A slipping clutch protects the gear of each robot joint when its brake catches. A toothed steel disc, 1.5 mm thick with a 16.1 mm hole and at least 25 mm across, must slip between two of these parts at a torque set for each joint, 0.6 N m at most. Neither may turn on the shaft, or the adjusting nut above would work loose.

The shaft is 15.96 mm with two flats, 14.5 mm across. Its shoulder, 17 mm in diameter, supports the lower part, which lies partly in a 25 mm recess. On the upper one presses a wave spring, 16.3 to 23 mm in diameter, with 98 N at most. From shoulder to nut there is at most 4.1 mm, of which the disc takes 1.5 and the spring 0.8 mm.

The clutch runs dry, at a friction of about 0.3, and slips only in rare emergency stops. Yearly need: 48,000.

Two friction faces share the torque. With an outside diameter of 24 mm and a 16.1 mm hole the mean radius is 10 mm, and 2 × 0.3 × 98 N × 10 mm gives 0.59 N m; the nut trims the rest. The pressure is only 98 / 249 = 0.4 MPa. The 24 mm also stays inside the recess and under the steel disc.

Phosphor bronze slides on dry steel without seizing, and is strong enough to be driven by its own hole. That hole copies the shaft's two flats with 0.05 mm a side, so the part slides on by hand and can't rotate.

The height leaves 0.9 mm for each; 0.8 mm strip fits and keeps some of the nut's travel.

At 48,000 a year it is stamped. A compound die pierces and blanks in one stroke and leaves the washer flat, which the friction faces need. It also leaves a burr round the hole and the rim on one side, which would hold the friction faces apart, so the washers are tumbled until it is gone. Both sides are then alike, so it can't be fitted upside down.

The part in build123d (millimetres):

```python
"""Clutch washer."""

from build123d import *

RUN = 0.05
BRAKE_SEAT = 16
BRAKE_FLATS = 14.5
CLUTCH = 24
CLUTCH_WASHER = 0.8


def flatted_hole(d, flats):
    with BuildSketch() as hole:
        Circle(d / 2)
        Rectangle(flats, d + 1, mode=Mode.INTERSECT)
    return hole.sketch


def clutch_washer_hole():
    return flatted_hole(BRAKE_SEAT + 2 * RUN, BRAKE_FLATS + 2 * RUN)


with BuildPart() as washer:  # keyed to the shaft's flats, so that spring and nut never slip
    with BuildSketch():
        Circle(CLUTCH / 2)
        add(clutch_washer_hole(), mode=Mode.SUBTRACT)
    extrude(amount=CLUTCH_WASHER)

result = washer.part
```
